In each wheel drive of a rover, this part joins the motor's rotor to brake, encoder and reducer. Positions run from the front face of its only bearing, a 12 × 32 × 10 mm ball bearing, positive towards the reducer. The magnet ring, 54 mm bore, sits from 10 to 33 mm inside a 66 mm stator bore. A 14 mm hole begins at 41 mm. The sun gear's 12 mm bore runs from 47 to 66 mm and supports that end. Behind the bearing, the brake disc's 10 mm bore lies from −17 to −32 mm, and the encoder ring's 8 mm bore from −45 to −52 mm. Gear and disc have flats 0.8 mm deep. Torque peaks at 2.8 N m, the brake holds 2 N m, and speed reaches 2400 rpm. Twenty are needed a year.

Torque hardly matters here: 2.8 N m on 12 mm gives 8 MPa, and the brake's 2 N m on 10 mm gives 10 MPa. What counts is that five seats run true to each other, so I turn them all on one piece of C45 and mill only the two flats.

The diameters step down from the collar beside the rotor seat towards both ends, so every ring slides on from its own side. A 60 mm collar, 4 mm thick, stops the magnet ring at 10 mm and clears the stator's bore by 3 mm all round. A 16 mm shoulder backs the bearing's inner ring.

The bearing seat is 12.01 mm for a light press. The seats for magnets, gear and encoder are 0.03 to 0.04 mm under their bores, which leaves room for adhesive. The flats carry the torque of gear and brake, so those joints don't depend on glue. The solid rotor core adds about 0.4 kg, which I accept for a simple part.

The model, in FreeCAD:

```python
"""Motor shaft, along Z with the reducer's end up; the bearing's front face, from which the brief counts, is at z = -147."""

import FreeCAD as App
import Part
from FreeCAD import Vector

CHAMFER = 0.5
SHAFT_FIT = 0.01
GLUE_GAP = 0.03
CARRIER_SPIGOT = 3
YOKE_OFFSET = 92
GEAR_FLANGE_T = 8
GEAR_Z = -YOKE_OFFSET - CARRIER_SPIGOT
ROTOR_ID = 54
WHEEL_STACK = 23
MOTOR_CUP_L = 58
MOTOR_WALL = 14
MOTOR_Z = GEAR_Z - GEAR_FLANGE_T
MOTOR_BACK = MOTOR_Z - MOTOR_CUP_L
WHEEL_STATOR_Z = MOTOR_Z - 11 - WHEEL_STACK
INPUT_D, INPUT_L, BRAKE_SEAT_D, ENCODER_SEAT_D, FLAT = 12, 18, 10, 8, 0.8
B6201 = (12, 32, 10, 18.4)
BRAKE_L = 30
ENCODER_T = 7
WHEEL_ENCODER_Z = MOTOR_BACK - BRAKE_L - 1 - ENCODER_T


def pocket(shape, length, width, z0, z1, x):
    corner = Vector(x - length / 2, -width / 2, z0)
    return shape.cut(Part.makeBox(length, width, z1 - z0, corner))


def turned(outside, edge=CHAMFER):
    """Half section of a turned piece from z, diameter, z, diameter, ... z; its outer corners are chamfered."""
    corners = [Vector(outside[k] / 2, 0, outside[k + j]) for k in range(1, len(outside), 2) for j in (-1, 1)]
    corners += [Vector(0, 0, outside[-1]), Vector(0, 0, outside[0])]
    points = []
    for k, p in enumerate(corners):
        a, b = corners[k - 1], corners[(k + 1) % len(corners)]
        size = min(edge, (a - p).Length / 2.5, (b - p).Length / 2.5)
        if p.x > 0 and (p - a).cross(b - p).y < 0:
            points += [p + (a - p) * (size / (a - p).Length), p + (b - p) * (size / (b - p).Length)]
        else:
            points.append(p)
    return Part.Face(Part.makePolygon(points + points[:1]))


MOTOR_BEARING_Z = MOTOR_BACK + MOTOR_WALL - B6201[2]

brake, nose = WHEEL_ENCODER_Z + ENCODER_T, GEAR_Z - 5 + INPUT_L
section = turned((WHEEL_ENCODER_Z - 1, ENCODER_SEAT_D - GLUE_GAP, brake, BRAKE_SEAT_D, MOTOR_BEARING_Z - 1, B6201[0] + SHAFT_FIT, MOTOR_BACK + MOTOR_WALL, B6201[0] + 4, WHEEL_STATOR_Z - 4,
                  ROTOR_ID + 6, WHEEL_STATOR_Z, ROTOR_ID - 0.04, WHEEL_STATOR_Z + WHEEL_STACK, INPUT_D - GLUE_GAP, nose))
shaft = section.revolve(Vector(0, 0, 0), Vector(0, 0, 1), 360)
shaft = pocket(shaft, 4, INPUT_D, brake - 1, MOTOR_BACK, BRAKE_SEAT_D / 2 - FLAT + 2)  # flats for brake and reducer
shaft = pocket(shaft, 4, INPUT_D, nose - INPUT_L - 2, nose, INPUT_D / 2 - FLAT + 2)

result = shaft.removeSplitter()
Part.show(result)
```
